Close the palm of a robot hand and give objects something to rest on. Datum: the wrist's centre; x across, y out of the palm, z up, mm.

Two side plates, 3 mm thick with inner faces at x = ±22, carry the cover on their front edges. These run through (y 17, z -25), (39, -47), (40, -63) and (23, -106). The last stretch has M2 threads, 5 mm deep, 8 and 36 mm from its upper end.

Keep clear of:
- the thumb, 17 mm wide on the centreline, from z = -41 to -79, where its 16 mm wide rubber pad comes when the hand is fully closed;
- its 4 mm link, on the centreline below z = -91;
- two finger levers just inside the plates, x = 19.8 to 21.8, sweeping 25.2 mm round (-2, -108).

Fingers may press an object into the palm with 50 N. Black, 40 a year.

The cover follows a bent edge and has to dodge three moving parts, so I sinter it from PA12, dyed black, where such cuts cost no extra set-up.

It is a bent shell, 4 mm thick, lying on the plates' front edges, and 53 mm wide, 1.5 mm beyond each plate. A window 20 mm wide lets the thumb through, and a 9 mm slot at the lower end its link. The window ends at z = -80 with 2 mm corners, and the thumb's pad clears this edge by 0.6 mm; if it ended at z = -79 with 4 mm corners, the pad would run 0.4 mm into them in the last degree of closing. Between the two stays a bridge 10 mm high. If all 50 N land there, over a span of 47 mm, the bending is 50 x 47 / 4 = 590 N mm, or 22 MPa, which PA12 holds; this bridge sets the 4 mm.

On the inside, two shallow round recesses of 26 mm radius clear the finger levers by 0.8 mm.

Four M2x6 cap screws hold it. Their heads are sunk 2.2 mm, so they don't scratch what is gripped, and 4.2 mm of thread is left for the plates.

The model, in FreeCAD:

```python
"""Palm cover."""

import math
import FreeCAD as App
import Part
from FreeCAD import Vector

CLEAR = {2: 2.4, 2.5: 2.9, 3: 3.4, 4: 4.5, 5: 5.5, 6: 6.6, 8: 9}  # ISO 273
FORK_T = 3
FORK_Z = -22
PALM_IN = 44
PALM_T = 3
HAND_Z = FORK_Z - FORK_T
PALM_EDGE = [(17, HAND_Z), (39, -47), (40, -63), (23, -106)]
ROCKER = (-2, -108)
ROCKER_T = 2
THUMB_W = 17
PALM_SCREWS = (8, 36)
PALM_SINK = 2.2
X = Vector(1, 0, 0)
Y = Vector(0, 1, 0)
Z = Vector(0, 0, 1)


def both_x(x, points):
    """Spots (y, z) on the two faces that look outwards at x and -x."""
    return [(Vector(side * x, y, z), X * side) for side in (1, -1) for y, z in points]


def drill(body, spots, d, depth):
    """Drills into body at spots (point, outward direction)."""
    return body.cut([Part.makeCylinder(d / 2, depth, p, out * -1) for p, out in spots])


def outline(x, *corners):
    """A face at x through corners (y, z) or (y, z, radius)."""
    stops = []
    for before, here, after in zip(corners[-1:] + corners[:-1], corners, corners[1:] + corners[:1]):
        p, radius = Vector(x, *here[:2]), here[2] if len(here) > 2 else 0
        if not radius:
            stops.append((p,))
            continue
        u, v = ((Vector(x, *q[:2]) - p).normalize() for q in (before, after))
        half = u.getAngle(v) / 2
        run = radius / math.tan(half)
        stops.append((p + u * run, p + (u + v).normalize() * (radius / math.sin(half) - radius), p + v * run))
    edges = []
    for stop, following in zip(stops, stops[1:] + stops[:1]):
        if len(stop) > 1:
            edges.append(Part.Arc(*stop).toShape())
        if (following[0] - stop[-1]).Length > 1e-6:
            edges.append(Part.LineSegment(stop[-1], following[0]).toShape())
    return Part.Face(Part.Wire(edges))


def window(width, z, radius, y):
    """A block centred on x = 0 that spans z and y, with its edges along y rounded."""
    box = Part.makeBox(width, y[1] - y[0], z[1] - z[0], Vector(-width / 2, y[0], z[0]))
    return box.makeFillet(radius, [e for e in box.Edges if e.BoundBox.YLength > 1])


def point(frame, *local):
    return frame.multVec(Vector(*local))


def along_edge(a, b):
    """A frame on the edge from a to b of a plate in (y, z): y runs along it and z stands out of it."""
    angle = math.degrees(math.atan2(b[1] - a[1], b[0] - a[0]))
    return App.Placement(Vector(0, *a), App.Rotation(X, angle))


PALM_FACE = along_edge(PALM_EDGE[2], PALM_EDGE[3])


def palm_screws():
    out = PALM_FACE.Rotation.multVec(Z)
    return [(point(PALM_FACE, s * (PALM_IN + PALM_T) / 2, y, 4), out) for s in (-1, 1) for y in PALM_SCREWS]


width = PALM_IN + 2 * PALM_T + 3
low = point(PALM_FACE, 0, math.dist(*PALM_EDGE[2:]), 4)
high = point(PALM_FACE, 0, 0, 4)
part = outline(-width / 2, (21, -28.8), (39.2, -46.9), *PALM_EDGE[2:], (low.y, low.z, 2), (high.y, high.z), (43, -45, 6), (24, -25.8, 1)).extrude(X * width)
part = part.cut([window(THUMB_W + 3, (-80, -40), 2, (15, 50)), window(9, (-125, -90), 2, (15, 50))])  # the small corners clear the closed thumb's pad
part = drill(part, both_x(PALM_IN / 2, [ROCKER]), 52, ROCKER_T + 1)  # room for the rockers
part = drill(part, palm_screws(), CLEAR[2], 4)
part = drill(part, palm_screws(), 4.2, PALM_SINK)

result = part.removeSplitter()
Part.show(result)
```
